- Presses eight ultrasonic discs up against a steel plate under a pool, and shelters and cools the circuit board below.
- Datum: the plate's underside, centre of the pattern; depths downward.
- Discs at x ±14 and ±42, y ±14, in seals 24 mm across and 7 mm high that want 20% squeeze. Two leads leave each disc sideways.
- The way in is an opening of 116 x 60 mm with corners of 10 mm radius. Pool floor and backing ring round it are 7 mm thick together; studs with nuts beyond it reach 16 mm.
- Three M4 studs hold the clamp: x 0 and ±28, y 0, 16 mm long, weld flange 5.5 x 1 mm.
- Board 140 x 96 mm, its upper face at 24.3 mm under a 0.3 mm thermal pad; M3 screws at (±28, ±22), hot transistors along y ±22.
- A leaking seal must not wet the board. 500 a year.

Heat has to go up into the plate and so to the liquid, which asks for solid metal with a flat top. I mill 6061 aluminium in two set-ups. It meets the plate metal to metal, so its pockets alone set the seals' squeeze: 5.6 mm deep for 7 mm seals, 20%.

The upper part is an island of 114 x 58 mm, 1 mm clear of the opening all round. It is 17 mm high, so the flange below passes 1 mm under the 16 mm studs. Behind each disc lies a chamber, and a 3 mm groove leads out of it. Both are 9 mm deep, 2 mm more than floor and ring, so leads and any leak come out beneath the ring.

The 148 x 104 mm flange overhangs the board by 4 mm on every side. Two ribs, 104 x 12 x 4 mm, take the transistors' heat through the pad and hold the M3 threads. Wells 13 mm wide leave 10 mm of metal under the plate, so 6 mm of each stud shows for its nut.

The model, in build123d:

```python
"""Disc clamp. z = 0 is the flange's underside, 20 mm below the plate's; z points up."""

import math
from build123d import *

sin, cos, tan = (lambda a, f=f: f(math.radians(a)) for f in (math.sin, math.cos, math.tan))
PITCH = {3: 0.5, 4: 0.7, 5: 0.8, 6: 1, 10: 1.5}
CLEAR = {3: 3.4, 4: 4.5, 5: 5.5, 6: 6.6, 10: 10.5}
STUD_L = 16
STUD_RELIEF = 6.2
LEAD = 0.5  # lead-in chamfer
MIST_CHANNELS = [(x, y) for y in (-1, 1) for x in (-42, -14, 14, 42)]
DISC_PITCH = 28
DISC_WINDOW = 16
DISC_POCKET = 24.3
DISC_POCKET_DEEP = 5.6
CHAMBER_DEEP, LEAD_GROOVE = 9, 3  # room behind each disc, and the way out for its leads and for a leak
DISCS = [(x, y * DISC_PITCH / 2) for x, y in MIST_CHANNELS]
WELL_R = 10
CLAMP_STUDS, NUT_WELL, NUT_WELL_DOWN = [(k * DISC_PITCH, 0) for k in (-1, 0, 1)], 13, 10  # they draw the clamp on to the plate, metal to metal
FLANGE, FLANGE_T, ISLAND, ISLAND_H = (148, 104), 3, (114, 58), STUD_L + 1  # of the disc clamp
COOLER = (104, 12, 4)
COOLER_Y = 22
MIST_POSTS = [(s * DISC_PITCH, t * COOLER_Y) for s in (-1, 1) for t in (-1, 1)]
UP = (0, 0, 1)
DOWN = (0, 0, -1)
FRONT = (0, 1, 0)
RIGHT = (1, 0, 0)
UNDER = (Align.CENTER, Align.CENTER, Align.MAX)


def at(x, y, z, way=UP):
    """A place whose z axis points that way."""
    return Location(Plane((x, y, z), x_dir=FRONT if way[0] else RIGHT, z_dir=way))


def outline(points):
    """A face with these corners."""
    with BuildSketch() as face:
        with BuildLine():
            Polyline(*points, close=True)
        make_face()
    return face.sketch


def holes(points, d):
    return Sketch([Pos(x, y) * Face(Wire.make_circle(d / 2)) for x, y in points])


def turned(profile):
    """A profile of (radius, z) points, revolved about z."""
    with BuildPart() as part:
        with BuildSketch(Plane.XZ):
            add(outline(profile))
        revolve(axis=Axis.Z)
    return part.part


def tapped(d, deep):
    """What drill and tap take out below z = 0: the thread, three pitches more, and the point."""
    core, end = (d - PITCH[d]) / 2, deep + 3 * PITCH[d]
    return turned([(0, 0), (d / 2, 0), (d / 2, -deep), (core, -deep), (core, -end), (0, -end - core / tan(70))])


def plate(width, length, t, r, *cuts):
    """A flat rounded plate with patterns of holes, each (points, diameter)."""
    with BuildPart() as part:
        with BuildSketch():
            RectangleRounded(width, length, r)
            for points, d in cuts:
                add(holes(points, d), mode=Mode.SUBTRACT)
        extrude(amount=t)
    return part.part


# Its top is bedded on the plate in thermal paste, which is no piece
top = FLANGE_T + ISLAND_H
with BuildPart() as part:
    add(plate(*FLANGE, FLANGE_T, 8))
    add(plate(*ISLAND, top, WELL_R - 1))
    with Locations(*[(x, y, top) for x, y in CLAMP_STUDS]):
        CounterBoreHole(CLEAR[4] / 2, STUD_RELIEF / 2, 1.2)  # clears the stud's weld flange
    extrude(holes(CLAMP_STUDS, NUT_WELL), amount=top - NUT_WELL_DOWN, mode=Mode.SUBTRACT)
    with Locations(*[(x, y, top) for x, y in DISCS]):
        Hole(DISC_POCKET / 2, DISC_POCKET_DEEP)
        Cone(DISC_POCKET / 2, DISC_POCKET / 2 + LEAD, LEAD, align=UNDER, mode=Mode.SUBTRACT)
        Hole(DISC_WINDOW / 2, CHAMBER_DEEP)
    with Locations(*[(x, s * (DISC_PITCH + FLANGE[1]) / 2, top) for x, s in MIST_CHANNELS]):
        Box(LEAD_GROOVE, FLANGE[1], CHAMBER_DEEP, align=UNDER, mode=Mode.SUBTRACT)
    with Locations((0, -COOLER_Y, 0), (0, COOLER_Y, 0)):
        Box(*COOLER, align=UNDER)
    with Locations(*[at(x, y, -COOLER[2], DOWN) for x, y in MIST_POSTS]):
        add(tapped(3, 7), mode=Mode.SUBTRACT)

result = part.part
```
